This flooded housing surrounds a suction pool cleaner's pulsing silicone tube, works at up to 0.3 bar below the water outside, passes the hose's 100 N pull to the frame and comes out by hand; 50,000 a year, for chlorinated water. Measured from its nose up the axis, the frame offers a 45.2 mm socket to 7.9 mm, with two opposite ledges at 4.9 mm, cut out to 48.8 mm and reached by 80° of turn, then a 55 mm collar that widens to 57.8 mm for its last 28 mm and ends at 173.9 mm. A soft 41 mm bead seals in the nose at 9 to 10 mm, once 39 mm fins have passed it; a clamp ring in two halves has a 39.4 mm sleeve, which stands 9 mm up inside the nose and is held shut by it, and a flange below with two opposite slots, 8.4 mm wide and 2 mm deep; on top, a nut with a 53×3 mm outside thread, 36 dents on a 53.4 mm circle and a 51×2 mm O-ring seats on the collar.

The nut should pull this part up against the frame's ledges, so I end it at 172.9 mm, 1 mm short of the collar's face. Two lugs, 26 mm wide and 48.4 mm across, are ramped to turn in under the ledges and carry a small detent against turning back.

The nose's bore of 39.6 mm lets the fins through and squeezes the bead by 0.6 mm all round. Two tongues, 1.8 mm long, key the clamp ring. Above the nose the tube opens to about 54 mm, which just passes the collar.

The wall falls from about 3 mm there to 1.7 mm near the top. A long PP tube of 54 × 1.7 mm buckles at about 1 bar, against the 0.3 bar it sees. The head, 57.4 mm across, holds the inside thread, a plain bore for the O-ring and two pips for the nut's dents.

PP is tough enough for the 0.8 mm thread to be stripped off its core. Two side slides mould the outside.

CAD program (build123d, mm):

```python
"""Chamber. The flooded housing round the diaphragm, from its nose at z = 0.
Names that end in _AT count along the same axis from the middle of the frame's flange, 24.1 below the nose."""

import math
from build123d import *

DRAFT = 0.75  # degrees, on walls along a pull
CORE_DRAFT = 0.55  # degrees, in bores
THREAD_PITCH, THREAD_DEPTH, THREAD_PLAY = 3, 0.8, 0.15
THREAD_FLANK, THREAD_ROUND = 40, 0.9  # degrees, and the crest's radius
THREAD_DRAWN = 0.12  # the flanks' play on one side, which is taken up when the joint is tight
PIP_R = 1.6
HEAD_PIP_CIRCLE, HEAD_PIP_LENGTH = 53.4, 2.5
SOCKET_D = 52
SOCKET_END_AT = 32
SEAT_AT = 18.5
COLLAR_END_AT = 198
COLLAR_MOUTH = 57.8
SEAT_BEAD = 1.1
DIAPHRAGM_SQUEEZE = 0.5
DIAPHRAGM_AT = SEAT_AT + SEAT_BEAD - DIAPHRAGM_SQUEEZE
INLET_FLANGE = 3
INLET_COLLAR_AT = DIAPHRAGM_AT + INLET_FLANGE
INLET_COLLAR_FLANGE = 2
CHAMBER_AT = INLET_COLLAR_AT + INLET_COLLAR_FLANGE
TAKE_UP = 1  # it ends so far inside the collar, as much as both mouldings and warm water can stray; the frames spring by that much as the lock nut runs home on it
CHAMBER_LENGTH = COLLAR_END_AT - CHAMBER_AT - TAKE_UP
NOSE_D, NOSE_BORE, NOSE_LENGTH = 44.8, 39.6, 12
KEY_WIDTH, KEY_BORE, KEY_LENGTH = 8, 40.6, 1.8
BELLY_D, BELLY_FROM = 54.5, 51
CHAMBER_D, CHAMBER_BORE = 53.8, 50.4
HEAD_D, HEAD_THREAD, HEAD_LENGTH = COLLAR_MOUTH - 0.4, 53, 20
ORING_GAP = 1.6
ORING_ROOM = 5
ORING_LEAD = 1.1
BAYONET_AT = 29
BAYONET_D = 48.4
LUG_WIDTH, LUG_HEIGHT, LUG_RAMP, LUG_RISE = 26, 3.5, 5, 1.3  # the two lugs bear on 68 mm2, with 4 MPa from the diaphragm's flange and the lock nut
DETENT_FROM, DETENT_TO, DETENT_HEIGHT = -7, -1.5, 0.35  # across the lug
LOCK_SKIRT = TAKE_UP + HEAD_LENGTH - 1
DENT_LENGTH = HEAD_PIP_LENGTH + TAKE_UP + 0.3  # the pips stay in the dents, and off their ends, whatever is taken up
LOCK_THREAD_FROM = DENT_LENGTH + 1.2 - LOCK_SKIRT


def slope(degrees):
    return math.tan(math.radians(degrees))


def inset(points, distance):
    """The corners of a polygon whose sides have moved inward by distance."""
    points = [Vector(p) for p in points]
    sides = [(b - a).normalized() for a, b in zip(points, points[1:] + points[:1])]
    hand = math.copysign(1, sum(a.cross(b).Z for a, b in zip(points, points[1:] + points[:1])))
    normals = [Vector(-side.Y, side.X) * hand for side in sides]
    return [p + (normals[k - 1] + normals[k]) * (distance / (1 + normals[k - 1].dot(normals[k]))) for k, p in enumerate(points)]


def rounded(corners, distance=0.0):
    """A face through (point, corner radius) pairs, inset by distance."""
    points = inset([point for point, _ in corners], distance)
    arcs = []
    for k, (point, (_, radius)) in enumerate(zip(points, corners)):
        back, on = (points[k - 1] - point).normalized(), (points[(k + 1) % len(points)] - point).normalized()
        half = math.radians(back.get_angle(on)) / 2
        reach = radius / math.tan(half)
        arcs.append([point + back * reach, point + (back + on).normalized() * (radius / math.sin(half) - radius), point + on * reach] if radius else [point])
    with BuildSketch() as sketch:
        with BuildLine():
            for arc, following in zip(arcs, arcs[1:] + arcs[:1]):
                if len(arc) > 1:
                    ThreePointArc(*arc)
                Line(arc[-1], following[0])
        make_face()
    face = sketch.face()
    return face if face.normal_at().Z > 0 else -face


def turned(profile):
    """The solid of a profile of (diameter, height) points about Z."""
    with BuildPart() as solid:
        with BuildSketch(Plane.XZ):
            Polygon(*[(d / 2, z) for d, z in profile], align=None)
        revolve(axis=Axis.Z)
    return solid.part


def thread_core(d):
    """What is left of an outside thread under its ridge."""
    return d - 2 * (THREAD_DEPTH + THREAD_PLAY)


def thread_ridge(d, outside, origin_at, start, turns, drawn=0.0):
    """The turns of a thread's ridge from the height start, for a piece whose origin lies at origin_at on the tube.
    All outside threads follow one helix along the tube, and the inside ones run between its turns."""
    root, way = (thread_core(d) / 2, 1) if outside else (d / 2, -1)
    phase = 0 if outside else THREAD_PITCH / 2 + drawn
    apex, sunk = THREAD_DEPTH + THREAD_ROUND / math.sin(math.radians(THREAD_FLANK)) - THREAD_ROUND, 0.35
    with BuildPart() as turn:
        with BuildSketch(Plane.XZ):
            add(rounded([((root - way * sunk, side * (apex + sunk) * slope(THREAD_FLANK)), 0) for side in (1, -1)] + [((root + way * apex, 0), THREAD_ROUND)]))
        sweep(path=Edge.make_helix(THREAD_PITCH, THREAD_PITCH / 2, root), is_frenet=True)
    heights = [start + k * THREAD_PITCH / 2 for k in range(round(2 * turns))]
    return [Pos(0, 0, z) * Rot(0, 0, 360 * (origin_at + z - phase) / THREAD_PITCH) * turn.part for z in heights]


def thread_mouth(d, length):
    """An inside thread is that much wider at its mouth, so that its core comes free."""
    return d + 2 * length * slope(DRAFT)


def pips(circle, z, length, grown=0.0, count=2):
    """Round-nosed pips from the height z upward, or their dents."""
    with BuildPart() as ring:
        with BuildSketch(Plane.XY.offset(z)):
            with PolarLocations(circle / 2, count, start_angle=90):
                Circle(PIP_R + grown)
        extrude(amount=length, taper=DRAFT * (length > 3))
    return ring.part


def on_both_sides(outline):
    """A prism of that (x, z) outline toward +Y, and its like half a turn on."""
    with BuildPart() as prism:
        with BuildSketch(Plane.XZ.offset(-10)):
            Polygon(*outline, align=None)
        extrude(amount=-SOCKET_D / 2)
        add(prism.part.rotate(Axis.Z, 180))
    return prism.part


def detent(z, grown=0.0):
    """The line of the bayonet's detent, under the height z."""
    first, last, ramp = DETENT_FROM - grown, DETENT_TO + grown, 2 * DETENT_HEIGHT
    return [(first, z), (first + ramp, z - DETENT_HEIGHT), (last - ramp, z - DETENT_HEIGHT), (last, z)]


def key(angle, start, end, grown=0.0):
    """A tongue at that angle on the rim of the chamber's nose, from its root at the height start down to its tapered tip; grown, its notch in the flange beneath."""
    half, lead = KEY_WIDTH / 2 + grown, 0 if grown else 0.8
    with BuildPart() as tongue:
        with BuildSketch(Plane.YZ.rotated((0, 0, angle))):
            Polygon((-half, start), (lead - half, end), (half - lead, end), (half, start), align=None)
        extrude(amount=NOSE_D)
        add(turned([(KEY_BORE - 2 * grown - 0.1, start), (NOSE_D + 2 * grown, start), (NOSE_D + 2 * grown, end), (KEY_BORE - 2 * grown, end)]), mode=Mode.INTERSECT)
    return tongue.part


head, gland, shoulder = CHAMBER_LENGTH - HEAD_LENGTH, CHAMBER_LENGTH - ORING_ROOM, CHAMBER_LENGTH + TAKE_UP
belly_bore, gland_d = CHAMBER_BORE - 2 * (head - BELLY_FROM) * slope(CORE_DRAFT), thread_core(HEAD_THREAD) + 2 * ORING_GAP
top, half = BAYONET_AT - CHAMBER_AT, LUG_WIDTH / 2
with BuildPart() as chamber:
    add(turned([(NOSE_BORE + 0.6, 0), (NOSE_D, 0), (NOSE_D, SOCKET_END_AT + 1 - CHAMBER_AT), (BELLY_D, BELLY_FROM), (CHAMBER_D, head - 6), (HEAD_D, head - 2), (HEAD_D, CHAMBER_LENGTH),
                (gland_d + 1.1, CHAMBER_LENGTH), (gland_d + 0.1, CHAMBER_LENGTH - ORING_LEAD), (gland_d, gland), (thread_mouth(HEAD_THREAD, gland - head), gland), (HEAD_THREAD, head), (CHAMBER_BORE, head - 3),
                (belly_bore, BELLY_FROM), (NOSE_BORE + 0.25, NOSE_LENGTH), (NOSE_BORE, 0.4)]))
    belly = chamber.edges().filter_by(GeomType.CIRCLE).filter_by_position(Axis.Z, BELLY_FROM - 1, BELLY_FROM + 1)
    fillet(belly, 100)
    # Two tongues that key the inlet collar, the bayonet's two ramped lugs, and thread and pips for the lock nut
    add([key(angle, 0, -KEY_LENGTH) for angle in (90, 270)])
    lugs = on_both_sides([(-half, top - LUG_HEIGHT), (-half, top), *detent(top, 0.2), (half - LUG_RAMP, top), (half, top - LUG_RISE), (half, top - LUG_HEIGHT)])
    add(lugs & turned([(NOSE_D - 1, 0), (BAYONET_D, 0), (BAYONET_D, top + 1), (NOSE_D - 1, top + 1)]))
    add(thread_ridge(HEAD_THREAD, False, CHAMBER_AT, shoulder + LOCK_THREAD_FROM + THREAD_PITCH / 2, 2, -THREAD_DRAWN))
    add(pips(HEAD_PIP_CIRCLE, head - 4, shoulder - LOCK_SKIRT + HEAD_PIP_LENGTH - head + 4) & turned([(0, 0), (CHAMBER_D + 0.6, 0), (CHAMBER_D + 0.6, gland), (0, gland)]))

result = chamber.part
```
